- Sets the height of a turntable's servo, so that its horn pulls the table down on a thrust bearing with the right preload.
- Lies on a flat deck, under the servo's ears. Datum: the servo's shaft.
- Servo: case 40.4 × 20 mm, middle 10 mm behind the shaft; ears 54.5 × 19 mm; four M3 screws at 49.5 × 10 mm. The lead's grommet, 5 mm wide, stands 2 mm out of the case's front end below the ears, and passes down through the shim with the case.
- The deck's opening for the case has a lead slot 4.5 mm wide, running to 18.7 mm in front of the shaft. It must stay open.
- Heights above the deck: bearing 19 mm; horn face 18.5 mm above the ears' underside. Tolerances of both call for 0.2 to 0.8 mm under the ears.
- The horn, pulled to the end of its float, should end 0.1 mm below the bearing's top.
- All of it lies inside the bearing's 82 mm bore.
- One per arm, 1,000 arms a year.

No single thickness suits every servo and bearing, so the part is a set: one outline cut from several gauges, picked at assembly after measuring. The one drawn is 19 - 18.5 = 0.5 mm, the middle of the range. It would bring a horn that measures 18.5 mm when pulled up level with the bearing's top, with no preload. The one to fit is the bearing's height less that of the pulled-up horn, less 0.1 mm: here 19 - 18.5 - 0.1 = 0.4 mm.

Aluminium 5052 sheet, laser-cut and deburred, keeps its thickness under the screws' clamp, which a plastic shim might not. The outline is a plain rectangle of 60 × 25 mm with the deck's own window, lead slot and screw holes.

It runs from 38.5 mm behind the shaft to 21.5 mm in front. Behind, that covers the ear with 1.2 mm to spare. In front it leaves a 2.8 mm strip beyond the lead slot, so the shim stays a closed frame and can be handled in one piece. With corners rounded to 3 mm its farthest point is 39.8 mm from the shaft, against the bore's 41.

The model, in OpenSCAD:

```openscad
// Servo shim.

$fn = 96;

M3_HOLE = 3.2;
SERVO_L = 40.4;
SERVO_W = 20;
SERVO_SHAFT = 10;  // output axis from the middle of the case
EAR_PITCH = [49.5, 10];
GROMMET_L = 2;
GROMMET_W = 5;
HORN_FACE = 18.5;
WINDOW_R = 3;
THRUST_H = 19;
DISC_WINDOW_PLAY = 0.5;  // round the yaw servo
LEAD_SLOT_L = 8.5;  // from the end of its case: the flat lead passes at a bend of three wires' radius
LEAD_SLOT_W = 4.5;
SHIM_ENDS = [-38.5, 21.5];  // under its ears
SHIM_W = 25;
SHIM_T = THRUST_H - HORN_FACE;
eps = 0.01;

function corners(pitch, x = 0) =
    [for (i = [-1, 1], j = [-1, 1]) [x + i * pitch[0] / 2, j * pitch[1] / 2]];

EAR_HOLES = corners(EAR_PITCH, -SERVO_SHAFT);

module rounded_rectangle(l, w, r) {
    offset(r = r)
        square([l - 2 * r, w - 2 * r], center = true);
}

// Window, lead slot and ear holes for a standard servo
module servo_window() {
    translate([-SERVO_SHAFT, 0])
        rounded_rectangle(SERVO_L + DISC_WINDOW_PLAY, SERVO_W + DISC_WINDOW_PLAY, 1);
    translate([SERVO_L / 2 - SERVO_SHAFT, 0]) {
        rounded_rectangle(2 * GROMMET_L + DISC_WINDOW_PLAY, GROMMET_W + DISC_WINDOW_PLAY, 0.4);
        rounded_rectangle(2 * LEAD_SLOT_L, LEAD_SLOT_W, 1);
    }
    for (p = EAR_HOLES)
        translate(p)
            circle(d = M3_HOLE);
}

module shim() {
    difference() {
        linear_extrude(SHIM_T)
            translate([(SHIM_ENDS[0] + SHIM_ENDS[1]) / 2, 0])
                rounded_rectangle(SHIM_ENDS[1] - SHIM_ENDS[0], SHIM_W, WINDOW_R);
        translate([0, 0, -eps])
            linear_extrude(SHIM_T + 2 * eps)
                servo_window();
    }
}

shim();
```
